A stirrer's motor shaft must grip a removable stirring shaft and turn it at up to 1,750 rpm. Lengths are from the motor shaft's tip, forward positive.

- Motor shaft: 7.91 mm, with a flat 2.9 mm from its axis along the last 16 mm. A fixed cap ends at -22 mm.
- Stirring shaft: 7.94 mm, entering at least 20 mm. It must run centred, stay unscarred and come out for washing.
- A separate nut does the clamping. At first contact its 1/2-20 thread (1.27 mm pitch) reaches from -1 to 16 mm. Ahead of that it has an inner cone, 15° to the axis and narrowing forward, which is 11 mm across at 24 mm. It is then turned up to a quarter turn further.
- Torque: 0.154 N m running. Tightening takes up to 3 N m, which must not pass into the motor.
- It is wiped with 70% ethanol.
- 3,000 are needed a year.

A set screw on the stirring shaft would push it off centre and scar it, so the front of this part is a collet. I turn it from 5/8 inch hexagon bar in free-cutting steel and nickel-plate it. The bar's own flats take a spanner, which keeps the tightening torque out of the motor. Bore, cone and thread are cut in one chucking, so they run true to each other.

The rear bore is 7.94 mm and covers 17.5 mm of the motor shaft. An M4 set screw bears on the flat and passes the torque.

The front bore is 8.0 mm and 26.5 mm deep, with a 9 mm mouth. Two crossed slits, 0.8 mm wide and 23 mm long, make four jaws with 1.5 mm walls that can bend. A quarter turn moves the nut 0.32 mm and closes them by 2 x 0.32 x tan 15° = 0.17 mm, to 7.83 mm. They pinch only near their tips, so the hold has to be tested.

The part in OpenSCAD (millimetres):

```openscad
// Chuck body. Z runs forward from its rear face, 17.5 mm behind the motor shaft's tip.
// Only SHAFT_TIP and CHUCK_Z (this rear face) are measured from the motor's front face.

$fn = 96;

BORE = 7.94;  // 5/16 inch: takes the motor shaft
SHAFT_TIP = 32;
CHUCK_Z = 14.5;
CHUCK_AF = 15.875;  // 5/8 inch hexagon bar
BODY_HEX = 11.5;
BODY_L = 44;
THREAD_D = 12.7;
THREAD_RELIEF = 2;
THREAD_END = 31;
JAWS = 4;
JAW_D = 11;
JAW_ROOT = 21;
CONE_Z = 41.5;
CONE_ANGLE = 15;
SLIT = 0.8;
JAW_BORE = 8;  // takes a 5/16 inch stirring shaft
JAW_MOUTH = 9;
JAW_LEAD = 30;
JAW_DEPTH = CHUCK_Z + BODY_L - SHAFT_TIP;
SET_SCREW_D = 4;
eps = 0.01;

// Hexagon with a flat toward +Y and its corners turned off at 30 degrees.
module hexagon(across_flats, height) {
    flat = across_flats / 2;
    corner = 0.6 * across_flats;
    rise = (corner - flat) * tan(30);
    intersection() {
        linear_extrude(height)
            circle(r = flat / cos(30), $fn = 6);
        rotate_extrude()
            polygon([
                [0, 0], [flat - 0.1, 0], [corner - 0.1, rise],
                [corner - 0.1, height - rise], [flat - 0.1, height], [0, height]
            ]);
    }
}

// The jaws' cone and the nut's, at z along the body.
function cone_radius(z) = JAW_D / 2 - (z - CONE_Z) * tan(CONE_ANGLE);

jaw = JAW_D / 2;
crest = THREAD_D / 2;
start = BODY_HEX + THREAD_RELIEF;

// Thread blank, jaws and their cone, rooted in the hexagon.
module shank() {
    rotate_extrude()
        polygon([
            [0, BODY_HEX - eps], [jaw, BODY_HEX - eps], [jaw, start], [crest, start],
            [crest, THREAD_END - crest + jaw], [jaw, THREAD_END],
            [jaw, CONE_Z], [cone_radius(BODY_L), BODY_L], [0, BODY_L]
        ]);
}

// Motor end, jaw bore and the lead at its mouth.
module bores() {
    lead = (JAW_MOUTH - JAW_BORE) / 2 / tan(JAW_LEAD);
    rotate_extrude()
        polygon([
            [0, -eps], [BORE / 2, -eps],
            [BORE / 2, BODY_L - JAW_DEPTH], [JAW_BORE / 2, BODY_L - JAW_DEPTH],
            [JAW_BORE / 2, BODY_L - lead],
            [JAW_MOUTH / 2 + eps * tan(JAW_LEAD), BODY_L + eps],
            [0, BODY_L + eps]
        ]);
}

difference() {
    union() {
        hexagon(CHUCK_AF, BODY_HEX);
        shank();
    }
    bores();
    // slits between the jaws
    for (i = [0 : JAWS / 2 - 1])
        rotate([0, 0, i * 360 / JAWS])
            translate([-CHUCK_AF / 2, -SLIT / 2, JAW_ROOT])
                cube([CHUCK_AF, SLIT, BODY_L]);
    // set screw
    translate([0, 0, BODY_HEX / 2])
        rotate([-90, 0, 0])
            cylinder(h = CHUCK_AF, d = SET_SCREW_D);
}
```
